Design the column that holds a sloping guide beam above a woodworking machine's bed. Datum: the bed is z = 0, the beam's back is x = 0, and y runs along the feed. Everything at negative x belongs to the beam and the moving carriages, so stay out of it.

The beam is 120 wide and rises at 45 degrees toward +y; the middle of its low end is at y −240, z 171. Measured from there along and across the slope, it takes M10 screws at (300, 34), (450, 34), (230, −34) and (380, −34), and 8 mm dowels at (410, 40) and (270, −40). The bed has M12 bolts at x 40 and 124, y ±110; allow 9 mm of adjustment either way in x.

The worst loads are 550 N along y, 226 mm in front of the beam's back and about 390 up, and a rare blow of 1700 N down the slope, 67 mm in front of the beam's back. The beam must stand square to the bed. Dusty workshop, 300 a year.

Both loads twist the column: 550 N at about 294 mm from its middle is 162 N·m, and the level part of the blow, 1200 N at 135 mm, is as much. A closed box suits that, so I cast a hollow iron column, 176 wide and 125 deep, with 7 mm walls. Away from its window the shear is about 0.6 MPa. At 300 a year a sand pattern pays, where a welded box would need seams and stress relief every time.

The core is held through the open sole and an oval window behind the beam. Only a pad standing 6 mm proud is milled for the beam, then the sole is milled square to it. Bosses inside bring the metal at each M10 to 6 + 7 + 5 = 18 mm of thread.

A flat land sunk in the sloping back has four holes, reached through the window, to screw the casting down while its pad is milled. The foot is 264 × 152 and 28 thick, with slots 13 wide running in x for the adjustment.

The model, in CadQuery:

```python
"""Pedestal."""

import math
import cadquery as cq

SLOPE = 45
BEAM_Y, BEAM_Z = -240, 171
BEAM_WIDTH = 120
PAD_HEIGHT, PAD_WIDTH, PAD_SPAN, PAD_BLEND = 6, 112, 160, 2  # seat of the beam
COLUMN_WIDTH, COLUMN_BACK, COLUMN_HEIGHT = 176, 131, 570
KNEE_HEIGHT, CROWN_BACK, COLUMN_ROUND = 370, 66, 8
WALL, DRAFT, INNER_ROUND = 7, 1, 4  # hollow, open below
BOSS_D, BOSS_HEIGHT = 26, 5  # inside, round the beam's screws
FOOT_WIDTH, FOOT_BACK, FOOT_THICK, FOOT_ROUND, FOOT_BLEND = 264, 158, 28, 4, 6
FOOT_SLOT_WIDTH, FOOT_SLOT_TRAVEL = 13, 18  # for M12 bolts of the host's bed
FOOT_SLOTS = [(x, y) for x in (40, 124) for y in (-110, 110)]
WINDOW_U, WINDOW_LENGTH, WINDOW_WIDTH = 340, 110, 44  # carries the core
LAND_LENGTH, LAND_WIDTH, LAND_BACK = 110, 36, 96  # a flat land sunk in the sloping back, behind the window: the casting is screwed down on it for milling
TOOLING_HOLES, TOOLING_HOLE_D = [WINDOW_U + u for u in (-42, -14, 14, 42)], 6.6  # in the land; they are plugged afterwards
BEAM_SCREWS = [(300, 34), (450, 34), (230, -34), (380, -34)]
BEAM_DOWELS = [(410, 40), (270, -40)]  # both holes are round here; the beam has a round hole for the first, which places it, and a slot for the second, which sets its slope
BEAM_DOWEL = 8
SIN, COS = math.sin(math.radians(SLOPE)), math.cos(math.radians(SLOPE))
LEAN = (COLUMN_BACK - CROWN_BACK) / (COLUMN_HEIGHT - KNEE_HEIGHT)


def level(u, v):
    """y, z of a place given along and across the slope."""
    return u * COS - v * SIN, u * SIN + v * COS


def on_beam(u, v):
    y, z = level(u, v)
    return BEAM_Y + y, BEAM_Z + z


def back_at(z, inset):
    """x of the column's back at height z."""
    return min(COLUMN_BACK - inset, COLUMN_BACK - inset * math.hypot(1, LEAN) - LEAN * (z - KNEE_HEIGHT))


def column(inset, bottom):
    """The pedestal's column, or the room inside it. Its shoulder follows the beam's upper edge; it is drawn from the sand along x."""
    half, top = COLUMN_WIDTH / 2 - inset, COLUMN_HEIGHT - 1.5 * inset
    shoulder = BEAM_Z + (BEAM_WIDTH / 2 - inset) / COS - BEAM_Y * SIN / COS
    front = [(-half, bottom), (half, bottom), (half, top), ((top - shoulder) * COS / SIN, top), (-half, shoulder - half * SIN / COS)]
    back, knee = COLUMN_BACK - inset, KNEE_HEIGHT - inset * (math.hypot(1, LEAN) - 1) / LEAN
    side = [(0, bottom - 1), (back, bottom - 1), (back, knee), (back_at(top + 1, inset), top + 1), (0, top + 1)]
    return (
        cq.Workplane("YZ", origin=(PAD_HEIGHT + inset, 0, 0))
        .polyline(front).close()
        .extrude(COLUMN_BACK, taper=DRAFT)
        .intersect(cq.Workplane("XZ").polyline(side).close().extrude(COLUMN_WIDTH, both=True))
        .edges()
        .filter(lambda e: (inset or e.Center().x > PAD_HEIGHT + 1) and e.Center().z > bottom + 5)
        .fillet(INNER_ROUND if inset else COLUMN_ROUND)
    )


def pad():
    """The beam's seat, on the column's front."""
    reach = lambda y, v: (BEAM_Z + v / COS + (y - BEAM_Y) * SIN / COS, y)
    y, v = PAD_SPAN / 2, PAD_WIDTH / 2
    corners = [reach(y - 6, v), reach(y, -v), reach(-y, -v), reach(-y, v)]
    face = cq.Sketch().polygon(corners + corners[:1]).vertices().fillet(COLUMN_ROUND)
    return cq.Workplane("ZY", origin=(PAD_HEIGHT, 0, 0)).placeSketch(face).extrude(PAD_HEIGHT, taper=5 * DRAFT)


def oval(x, length, width, depth, taper):
    """In line with the beam, on the window's centre."""
    growth = -2 * abs(depth) * math.tan(math.radians(taper))
    return (
        cq.Workplane("YZ", origin=(x, *on_beam(WINDOW_U, 0)))
        .slot2D(length, width, SLOPE)
        .workplane(offset=depth)
        .slot2D(length + growth, width + growth, SLOPE)
        .loft(ruled=True)
    )


def land(inset):
    """The recess in the pedestal's back, or its wall seen from inside."""
    return (
        oval(LAND_BACK - inset, LAND_LENGTH + 2 * inset, LAND_WIDTH + 2 * inset, COLUMN_BACK - CROWN_BACK, -3 * DRAFT)
        .faces("<X").edges().fillet(INNER_ROUND)
    )


def sink_land(body, inset):
    """Cut the land into the back and round its rim."""
    y, z = on_beam(WINDOW_U, 0)
    reach = LAND_LENGTH / 2
    return (
        body.cut(land(inset))
        .edges(cq.selectors.BoxSelector((0, y - reach, z - reach), (FOOT_BACK, y + reach, z + reach)))
        .edges("not |Y")
        .filter(lambda e: abs(e.Center().x - back_at(e.Center().z, inset)) < 0.5)
        .fillet(PAD_BLEND)
    )


def pedestal_skin():
    """Column, foot and pad."""
    skin = (
        cq.Workplane("YZ", origin=(PAD_HEIGHT, 0, (FOOT_THICK - 10) / 2))
        .rect(FOOT_WIDTH, FOOT_THICK + 10)
        .extrude(FOOT_BACK - PAD_HEIGHT, taper=DRAFT)
        .edges()
        .filter(lambda e: e.Center().x > PAD_HEIGHT + 1 and e.Center().z > 0)
        .fillet(FOOT_ROUND)
        .union(column(0, 5))
    )

    def is_root(e):
        c = e.Center()
        return (FOOT_THICK - 3 < c.z < FOOT_THICK + 1 and PAD_HEIGHT + 1 < c.x < COLUMN_BACK + 1
                and abs(c.y) < COLUMN_WIDTH / 2 + 1)

    skin = skin.edges().filter(is_root).fillet(FOOT_BLEND)
    skin = sink_land(skin, 0)
    skin = skin.cut(cq.Workplane("XY").rect(3 * FOOT_BACK, 2 * FOOT_WIDTH).extrude(-20))
    skin = skin.union(pad())
    front = max(skin.faces("|X").vals(), key=lambda f: f.Area())
    return skin.newObject([e for w in front.innerWires() for e in w.Edges()]).fillet(PAD_BLEND)


def pedestal_room(reach):
    """The hollow, open through the sole and the window by reach."""
    inner, r = PAD_HEIGHT + WALL, BOSS_D / 2
    profile = (
        cq.Sketch()
        .polygon([(-1, 0), (-1, r + INNER_ROUND), (0, r + INNER_ROUND), (0, r), (BOSS_HEIGHT, r - BOSS_HEIGHT / 2), (BOSS_HEIGHT, 0), (-1, 0)])
        .vertices(cq.selectors.NearestToPointSelector((0, r, 0)))
        .fillet(INNER_ROUND)
    )
    boss = cq.Workplane("XY").placeSketch(profile).revolve(360, (0, 0, 0), (1, 0, 0))
    room = sink_land(column(WALL, -reach), WALL)
    for u, v in BEAM_SCREWS:
        room = room.cut(boss.translate((inner, *on_beam(u, v))))
    return room.union(oval(inner, WINDOW_LENGTH, WINDOW_WIDTH, -(inner + reach), 2 * DRAFT))


def make_pedestal():
    pedestal = pedestal_skin().cut(pedestal_room(WALL))
    pedestal = pedestal.cut(
        cq.Workplane("XY")
        .pushPoints(FOOT_SLOTS)
        .slot2D(FOOT_SLOT_TRAVEL + FOOT_SLOT_WIDTH, FOOT_SLOT_WIDTH)
        .extrude(FOOT_THICK + 1)
    )
    for places, d in ((BEAM_SCREWS, 10), (BEAM_DOWELS, BEAM_DOWEL)):
        pedestal = pedestal.cut(
            cq.Workplane("YZ")
            .pushPoints([on_beam(u, v) for u, v in places])
            .circle(d / 2)
            .extrude(PAD_HEIGHT + WALL + BOSS_HEIGHT)
        )
    return pedestal.cut(
        cq.Workplane("YZ", origin=(LAND_BACK, 0, 0))
        .pushPoints([on_beam(u, 0) for u in TOOLING_HOLES])
        .circle(TOOLING_HOLE_D / 2)
        .extrude(-WALL)
    )


result = make_pedestal()
```
